Grit must be kept out of the slots in which a pipe robot's telescopic tubes slide, and this piece sits on the mouth of the outer tube to do so. Take the inner tube's flat face as X 0: the outer tube's wall runs from X 5 to 9, and two T-shaped plastic rails stand on the face, 28 mm apart, each with a neck 10 mm wide up to X 2.5 and a head 15 mm wide from there to X 4.8. The rails pass at about 2 mm/s for up to 180 mm, under water, and 320 pieces are needed a year. The inner tube has 0.2 mm of play each way in its guides. On half of the outer tubes, the rails' ends lie 6 mm behind the mouth when the leg is closed.

The wiper has to touch both rails on every side and the face between them, and give way without jamming the leg. A flat piece of 2 mm nitrile can do this, cut by laser, but on half of the tubes the rails must first be made longer, as told below.

It is 52 mm long, which covers both heads with 4.5 mm to spare at each end, and 9.3 mm high, from 0.3 mm below the tube's face up to the outside of the wall. The upper 4 mm lie on the end of that wall and are glued there, so nothing has to be drilled in the tube.

Two T-shaped cut-outs of exactly the rails' nominal size, and a bottom edge that just meets the tube's face, would leave too much room: when the tube moves 0.2 mm in its play, a gap as wide opens on one side and lets fine sand through. So every edge that wipes reaches 0.3 mm further, and still presses by 0.1 mm at the end of the play: necks 9.4 mm wide, heads 14.4 mm wide from X 2.8 to 4.5, and the bottom edge at X -0.3. The wiper is glued on with the tube in the middle of its play. Some 90 mm of edge, 2 mm thick and pressed with about 0.5 MPa, add at most 90 N of drag, a tenth of the 900 N with which the screw pushes the leg.

Where the rails' ends draw back behind the mouth, the cut-outs stand open in a closed leg, and grit gets in whatever their size. The rails' designer is therefore asked to let those rails run on 10 mm past their present end: 6 mm to the mouth, 2 mm through the wiper and 2 mm to spare. Their other end stays where it is, so that they lose no hold in the slots.

It wears, and is replaced by scraping off the old one.

The part in CadQuery (millimetres):

```python
"""Guide wiper. Lies on a tube's mouth, and wipes the top of the stage at x = 0 and its two T rails."""

import cadquery as cq

GUIDE_WALL = 4
STRIP_W, STRIP_HEAD, STRIP_GAP = 10, (15, 2.3), 5
STRIP_PLAY = 0.2
STRIP_H = STRIP_GAP - STRIP_PLAY
WIPER_T, WIPER_HALF = 2, 26
WIPE = 0.3  # each wiping edge reaches so far past the face it wipes, to stay on it through the play
MIDDLE_STRIPS = (-14, 14)


def plate(x0, x1, width):
    """A plate of the wiper's thickness from x0 to x1, centred on y = 0."""
    return cq.Workplane("XY").box(x1 - x0, width, WIPER_T, centered=(False, True, False)).translate((x0, 0, 0))


wiper = plate(-WIPE, STRIP_GAP + GUIDE_WALL, 2 * WIPER_HALF).edges("|Z").fillet(1)

neck = plate(-WIPE, STRIP_H - WIPE, STRIP_W - 2 * WIPE)
head = plate(STRIP_H - STRIP_HEAD[1] + WIPE, STRIP_H - WIPE, STRIP_HEAD[0] - 2 * WIPE)
rail = neck.union(head)
for c in MIDDLE_STRIPS:
    wiper = wiper.cut(rail.translate((0, c, 0)))

result = wiper
```
